The user starts a brush cutter engine by this grip, often in gloves, with a pull of up to 150 N. 200,000 a year.

It hangs on a 3 mm braided rope, which ends in a knot 7.5 mm across; the knot should be out of the way of the hand. Take the rope's axis as datum. At rest a light spring draws the grip against a steel eyelet: 4.2 mm bore, mouth rounded to 1.8 mm radius, flange 10.5 mm across. The grip must sit there steadily even when it leans some 10° to the rope.

The engine cover's flat face runs alongside, 18.9 mm from the rope's axis. The grip may be 70 mm long at most. Expect drops, rain, fuel and −20 °C.

A T-shape lets the fingers pull evenly on both sides of the rope. I make it 58 mm long, which leaves 22 mm beside the stem on each side, and 16 mm wide in the middle, so it stays 10.9 mm off the cover. Unfilled PA6 is tough enough for drops and resists fuel.

The stem's foot is a 6 mm radius ball. It seats on the eyelet's rounded mouth the same way at any lean.

The rope enters through a 3.6 mm hole with a lead-in, and the knot drops down an 8.4 mm well from the back on to a seat 4.5 mm above the foot. There 150 N presses on about 34 mm², or 4.4 MPa. The knot is deep in the stem, away from the palm.

The mould opens along the stem and parts at the grip's widest line. Two more hollows from the back keep the thick grip from sinking.

The model, in CadQuery:

```python
"""Handle."""

from math import radians, sqrt, tan
import cadquery as cq

WALL, DRAFT = 2.2, 1
GRIP_L = 58
GRIP_DRAFT = 4
GRIP_W, GRIP_END_W = 16, 13
GRIP_SEAM, GRIP_TOP, GRIP_CROWN_R, SEAM_STEP = 28, 35.5, 130, 0.2
GRIP_UNDER = [(0, 20.8), (12, 21.5), (18, 22.2), (23.5, 21.8), (31, 23.4)]
GRIP_CORNER_R, GRIP_UNDER_R, STEM_BLEND = 4.5, 3, 2.5
STEM_D = 13
BALL_R = 6  # the stem's round foot, which sits in the eyelet's bell at any lean
KNOT_SEAT, KNOT_WELL_D, ROPE_HOLE, LEAD_IN = 4.5, 8.4, 3.6, 1.2


def lean(height, angle=DRAFT):
    return abs(height) * tan(radians(angle))


def drafted(sketch, z0, z1, angle=DRAFT):
    """A prism on the sketch from z0 to z1, all of whose walls lean in toward z1."""
    return cq.Workplane("XY", origin=(0, 0, z0)).placeSketch(sketch).extrude(z1 - z0, taper=angle)


def grip_plan():
    outline = (
        cq.Workplane("XY")
        .moveTo(-GRIP_L / 2, -GRIP_END_W / 2)
        .threePointArc((0, -GRIP_W / 2), (GRIP_L / 2, -GRIP_END_W / 2))
        .lineTo(GRIP_L / 2, GRIP_END_W / 2)
        .threePointArc((0, GRIP_W / 2), (-GRIP_L / 2, GRIP_END_W / 2))
        .close()
        .val()
    )
    return outline.fillet2D(GRIP_CORNER_R, outline.Vertices())


def core_plan(corner_r):
    """The two cores beside the knot's well, drawn smaller by the corner radius and grown back with round corners."""
    inside = cq.Face.makeFromWires(plan.offset2D(-WALL - 0.4 - corner_r)[0])
    knot = cq.Wire.makeCircle(
        KNOT_WELL_D / 2 + WALL + 0.3 + corner_r, cq.Vector(0, 0, 0), cq.Vector(0, 0, 1)
    ).rotate(cq.Vector(0, 0, 0), cq.Vector(0, 0, 1), 90)
    sketch = cq.Sketch()
    for face in inside.cut(cq.Face.makeFromWires(knot)).Faces():
        sketch = sketch.face(face.outerWire().offset2D(corner_r)[0])
    return sketch


plan = grip_plan()

crown = (
    cq.Workplane("XZ", origin=(0, GRIP_W, GRIP_TOP - GRIP_CROWN_R))
    .circle(GRIP_CROWN_R)
    .extrude(2 * GRIP_W)
)
back = (
    drafted(cq.Sketch().face(plan.offset2D(-SEAM_STEP)[0]), GRIP_SEAM, GRIP_TOP + 1, GRIP_DRAFT)
    .intersect(crown)
    .faces(">Z")
    .edges()
    .fillet(1)
)

cores = core_plan(1.4)

under = (
    cq.Workplane("XZ", origin=(0, GRIP_W, 0))
    .spline([(-x, z) for x, z in GRIP_UNDER[:0:-1]] + GRIP_UNDER)
    .lineTo(GRIP_UNDER[-1][0], 0)
    .lineTo(-GRIP_UNDER[-1][0], 0)
    .close()
    .extrude(2 * GRIP_W)
)
stem = (
    cq.Workplane("XZ")
    .moveTo(0, 0)
    .threePointArc((BALL_R * sqrt(0.5), BALL_R * (1 - sqrt(0.5))), (BALL_R, BALL_R))
    .lineTo(STEM_D / 2, GRIP_SEAM - 3)
    .lineTo(0, GRIP_SEAM - 3)
    .close()
    .revolve(360, (0, 0, 0), (0, 1, 0))
)
handle = (
    drafted(cq.Sketch().face(plan), GRIP_SEAM, GRIP_SEAM - 10, GRIP_DRAFT)
    .cut(under)
    .faces("<Z")
    .edges()
    .fillet(GRIP_UNDER_R)
    .union(stem)
)
# The seam between the stem and the grip's underside
handle = handle.edges(
    cq.selectors.BoxSelector(
        (-STEM_D / 2 - 1, -STEM_D / 2 - 1, GRIP_SEAM - 12),
        (STEM_D / 2 + 1, STEM_D / 2 + 1, GRIP_SEAM - 1),
        boundingbox=True,
    )
).fillet(STEM_BLEND)
handle = handle.union(back)

# Cored from the back; the knot sits at the bottom of the middle well
handle = handle.cut(
    drafted(cores, GRIP_TOP, GRIP_SEAM - 3.8, 2).faces("<Z").edges().fillet(0.8)
)
well = (
    cq.Sketch()
    .polygon([
        (0, 0),
        (ROPE_HOLE / 2 + 0.4, 0),
        (ROPE_HOLE / 2, LEAD_IN),
        (ROPE_HOLE / 2, KNOT_SEAT),
        (KNOT_WELL_D / 2, KNOT_SEAT),
        (KNOT_WELL_D / 2 + lean(GRIP_TOP), GRIP_TOP),
        (0, GRIP_TOP),
        (0, 0),
    ])
    .vertices(cq.selectors.NearestToPointSelector((KNOT_WELL_D / 2, KNOT_SEAT, 0)))
    .fillet(1)
    .reset()
)
handle = handle.cut(cq.Workplane("XZ").placeSketch(well).revolve(360, (0, 0, 0), (0, 1, 0)))

result = handle
```
